A small wheel behind each half of a scrubber's squeegee sets how far the rubber blades fold, and this piece holds it. Measure x from the squeegee's swing axis and z from the blades' free lower edge. The squeegee's stainless top plate has its upper face at z 44 and, where the piece stands, runs from x −337 to −377; screw heads behind it reach x −382. The wheel is 38 mm across, turns on an M6-ended screw at x −420, and is nominally centred at z 22, adjustable by 3 mm up and down for wear. When the squeegee is lifted and swung, a cover's edge passes 14 mm above the plate. Bumps put 100 N on a wheel. It works in dirty water. 300 a year.

Only 14 mm is free over the plate, so I keep the upper arm 10 mm high, which leaves 4 mm under the cover. The arm stands on the plate for 36 mm, where it is welded, then reaches back over the screw heads and turns down as a 24 mm wide leg.

One flat profile does this, laser cut from 4 mm stainless 304 and set on edge, so the load bends it the stiff way. With 100 N at the wheel, 43 mm behind the plate's edge, the arm sees 4.3 N m. Its section modulus is 4 × 10² / 6 = 67 mm³, so the stress is 64 MPa.

The wheel's screw sits in an upright slot 6.2 mm wide with 6 mm between end centres, which gives the ±3 mm. The leg's front edge is at x −408, 26 mm clear of the screw heads, and its end stops at z 10. Rounded corners shed dirt and spare hands.

The model, in CadQuery:

```python
"""Support bracket, drawn lying flat: x runs from the swing axis, y is the height above the blades' free edge (the brief's z), and z is the thickness."""

import math
import cadquery as cq

STRIP_T = 4
CHANNEL = (398.5, 420)
SQUEEGEE_Z = 40
SQUEEGEE_TOP = SQUEEGEE_Z + STRIP_T
ROLLER_D = 38
SUPPORT_X, SUPPORT_Y, SUPPORT_SET, BLADE_FOLD = -420, 200, 6, 3  # the support wheels land when the blades have folded so far, to 35 degrees
SUPPORT_Z = ROLLER_D / 2 + BLADE_FOLD
SUPPORT_H = 10


def outline(corners):
    """A plate STRIP_T thick, its outline through corners (u, v) or (u, v, radius)."""
    plate = cq.Workplane("XY").polyline([c[:2] for c in corners]).close().extrude(STRIP_T)
    for u, v, radius in (c for c in corners if len(c) == 3):
        plate = plate.edges(cq.selectors.NearestToPointSelector((u, v, STRIP_T / 2))).fillet(radius)
    return plate


foot, top = -math.sqrt(CHANNEL[0] ** 2 - SUPPORT_Y ** 2), SQUEEGEE_TOP + SUPPORT_H
bracket = outline([(round(foot) + 4, SQUEEGEE_TOP), (round(foot) - 4, top, 6), (SUPPORT_X - 12, top, 16), (SUPPORT_X - 12, SUPPORT_Z - 12, 10),
                   (SUPPORT_X + 12, SUPPORT_Z - 12, 10), (SUPPORT_X + 12, SQUEEGEE_TOP, 6)])
slot = (
    cq.Workplane("XY")
    .center(SUPPORT_X, SUPPORT_Z)
    .slot2D(SUPPORT_SET + 6.2, 6.2, 90)  # sets the blades' fold on each side, and takes up their wear
    .extrude(STRIP_T)
)

result = bracket.cut(slot)
```
